- Job: passes the waist motor's torque to the hollow input sleeve of a robot arm's reducer. Cables run up through the middle.
- Datum: the sleeve's end face, height 0, on the reducer's axis.
- Sleeve: pilot 125.94 mm across, standing 12 mm up; six M8 threads, 18 deep, on a 154 mm circle.
- Pinion: 32 teeth, module 2.5, 20°, its axis 190 mm away, its teeth from 2 mm below the datum to 28 above.
- Housing: roof at 30 mm, wall at 160 mm radius.
- Load: the motor gives 22 N m, 55 at peak, in both directions. The gear turns at up to 860 rpm in oil.
- 500 a year, for ten years of shift work.

The centre distance fixes the teeth: 2 × 190 / 2.5 − 32 = 120, which makes the gear 305 mm across and leaves 7.5 mm to the wall.

At peak the teeth carry 55 / 0.040 = 1,375 N. With a 25 mm face that is 1,375 / (25 × 2.5 × 0.45) = 49 MPa in bending, so wear decides, not strength. Hence 42CrMo4, turned as a ring, hobbed, and induction hardened at the teeth. The face lies wholly within the pinion's 30 mm.

The 126 mm bore is ground after hardening, because it centres the teeth on the sleeve.

Six M8 screws clamp the ring. Their heads are sunk 9 mm; standing on top they would reach 33 mm, above the roof at 30. Three 7 mm holes on a 230 mm circle hold the ring on its fixture.

The model, in FreeCAD:

```python
"""Centre gear, drawn at its height in the arm: the sleeve's end face, height 0 in the brief, lies at z = 378."""

import math
import FreeCAD as App
import Part
from FreeCAD import Vector

CLEAR = {3: 3.4, 4: 4.5, 5: 5.5, 6: 6.6, 8: 9, 10: 11, 12: 13.5, 16: 17.5}
HEAD_SEAT = {4: 8, 5: 10, 6: 11, 8: 15, 10: 18, 12: 20, 16: 26}
TOOLING_HOLE = 7
SIDES = (-1, 1)
DOWN = Vector(0, 0, -1)


def polar(r, angle, z):
    return Vector(r * math.cos(math.radians(angle)), r * math.sin(math.radians(angle)), z)


def circle_of(d, count, z):
    return [polar(d / 2, 360 * k / count, z) for k in range(count)]


def drill(at, into, d, depth):
    return [Part.makeCylinder(d / 2, depth, p, into) for p in at]


def sunk(at, into, m, through, sink):
    """Clearance holes with counterbores for cap screws."""
    return drill(at, into, HEAD_SEAT[m], sink) + drill(at, into, CLEAR[m], through)


MODULE = 2.5
WHEEL_TEETH = 120
BACKLASH = 0.15
WHEEL_Z, WHEEL_TOP, WHEEL_PILOT = 378, 403, 126
WHEEL_SCREWS = circle_of(154, 6, WHEEL_TOP)


def gear_outline(teeth, z):
    """Involute teeth of 20 degrees, the first on +x."""
    pitch = MODULE * teeth / 2
    base, tip, root = pitch * math.cos(math.radians(20)), pitch + MODULE, pitch - 1.25 * MODULE

    def involute(r):
        return math.degrees(math.sqrt(max(r * r / base / base - 1, 0)) - math.acos(min(base / r, 1)))

    def half(r):
        return math.degrees((math.pi * MODULE / 2 - BACKLASH) / 2 / pitch) + involute(pitch) - involute(r)

    edges = []
    for k in range(teeth):
        a, b = 360 * k / teeth, 360 * (k + 1) / teeth
        rise, fall = ([polar(r, a + way * half(r), z) for r in (root, pitch, tip)[::-way]] for way in SIDES)
        edges += [
            Part.Arc(*rise).toShape(),
            Part.LineSegment(rise[-1], fall[0]).toShape(),
            Part.Arc(*fall).toShape(),
            Part.LineSegment(fall[-1], polar(root, b - half(root), z)).toShape(),
        ]
    return Part.Face(Part.Wire(edges))


WHEEL_HOLES = sunk(WHEEL_SCREWS, DOWN, 8, WHEEL_TOP - WHEEL_Z, 9)
WHEEL_HOLES += drill(circle_of(230, 3, WHEEL_TOP), DOWN, TOOLING_HOLE, WHEEL_TOP - WHEEL_Z)

wheel = gear_outline(WHEEL_TEETH, WHEEL_Z).extrude(Vector(0, 0, WHEEL_TOP - WHEEL_Z))
wheel = wheel.cut(Part.makeCylinder(WHEEL_PILOT / 2, WHEEL_TOP - WHEEL_Z, Vector(0, 0, WHEEL_Z)))
for hole in WHEEL_HOLES:
    wheel = wheel.cut(hole)

result = wheel
Part.show(result)
```
